On a pinion shaft, the inner ring of a 35 × 55 × 10 deep-groove bearing needs something to stop against. The nearest solid face is the end of the gear teeth, nominally 7 mm away. The teeth are 36.9 mm across the root and 41.3 mm across the end face. The journal between is 35.01 mm.

The bearing's inner ring is 41 mm across at its face, and its outer ring stands still. The surrounding bore is 44 mm. A second bearing sits beyond the teeth, and this part sets the preload of the pair, so its length has to absorb the tolerances of housing, shaft and bearings in each unit. Shims and a circlip hold the inner ring from the other side. The service thrust of 1,500 N doesn't pass through here. It runs in grease; 400 a year.

Preload depends on hundredths of a millimetre, and the stack of housing, shaft and bearings varies by more. So the length isn't a fixed size: the gap is measured in each unit, and the ring is ground to that length less 0.02 mm. At 400 a year that is practical.

The shape is a plain ring, 7 mm long as drawn, turned from 42CrMo4. This steel grinds well and doesn't bed in against the hard tooth ends. The 7 mm is the nominal finished length. Blanks are turned to 7.5 mm, since the gap can also come out above nominal, and grinding only shortens a ring. Their bore chamfers are turned to 0.75 mm and both ends are ground alike, about 0.25 mm each, so that some 0.5 mm of chamfer is left.

An outside of 40 mm stays inside the 41 mm inner ring, so it can't rub on the balls' cage or the outer ring. It also covers most of the teeth's end face. The bore is 35.2 mm, about 0.1 mm clear of the journal all round: the ring slides on freely and is guided well enough. Chamfers of 0.5 mm at the bore keep its edges off any radius on the shaft.

CAD program (CadQuery, mm):

```python
"""Bearing spacer. The rear bearing's inner ring stops on it. It is ground to the length measured in each head, less 0.02, which preloads both bearings."""

import cadquery as cq

GEAR_Z = (-6, 10)
REAR_BEARING, REAR_BEARING_Z = (35, 55, 10), 17  # 61907
SPACER_D, SPACER_PLAY, SPACER_CHAMFER = 40, 0.2, 0.5  # between the teeth and the rear bearing
SPACER_L, SPACER_BORE = REAR_BEARING_Z - GEAR_Z[1], REAR_BEARING[0] + SPACER_PLAY

result = (
    cq.Workplane("XY")
    .circle(SPACER_D / 2)
    .circle(SPACER_BORE / 2)
    .extrude(SPACER_L)
    .edges("%CIRCLE")
    .edges(cq.selectors.RadiusNthSelector(0))
    .chamfer(SPACER_CHAMFER)
)
```
